Four hose ports sit in the rear wall of a cooling unit's case. Each is a stainless hexagon body, 38.1 across flats with two flats upright, which bears on the wall's inside. Its round end passes the wall with play, so nothing stops it from turning.

Design the piece that does. It is fixed to the inside of the wall, 1.5 mild steel, and the port must still slide in from within. When a hose is coupled, a hand may twist the port with 20 N·m. Fittings are tightened with a second spanner on the hexagon, so leave most of its 40 mm length free.

From the port's axis there are 24 mm of room sideways and 35 mm down. The case is painted after welding. Quantity: 1,200 a year.

A plate with a hexagon hole holds the port on all six corners and needs no loose part. I laser-cut it from 2.66 mm S235, weld it to the wall and let it be painted with the case.

The hole is 38.4 mm across flats. Its 0.3 mm of play lets the port slide in, and lets it turn by less than one degree each way. The outline is 44.4 × 50 mm with 2 mm corners. That leaves 3 mm beside the flats and 2.8 mm at the points, and stays within the 24 mm sideways.

At 20 N·m the six corners press with about 20,000 / (6 × 10.7) = 310 N each. The plate covers only 2.66 mm of the hexagon, so a spanner still fits in front of it.

The part in CadQuery (millimetres):

```python
"""Main keeper. Welded inside the case's wall, round the hexagon of one port, so that it cannot turn."""

from math import cos, radians
import cadquery as cq

FRAME_T = 2.66
LINER_T = 1.52
PORT_X = 17
MAIN_BOSS = dict(across=38.1, length=42, spigot=33, lip=LINER_T + 0.15, thread=27, pitch=2, stud=16, tap=19, bore=16, socket=19.5)
size = MAIN_BOSS
count = 1

across, pitch = size["across"] + 0.3, 2 * PORT_X

# The hexagons have their corners along y
hexagons = (
    cq.Workplane(cq.Plane(origin=(0, 0, 0), xDir=(0, 1, 0), normal=(0, 0, 1)))
    .rarray(1, pitch, 1, count)
    .polygon(6, across / cos(radians(30)))
    .extrude(FRAME_T)
)

keeper = (
    cq.Workplane("XY")
    .rect(across + 6 + (count - 1) * pitch, round(across / cos(radians(30))) + 6)
    .extrude(FRAME_T)
    .edges("|Z")
    .fillet(2)
    .cut(hexagons)
)

result = keeper
```
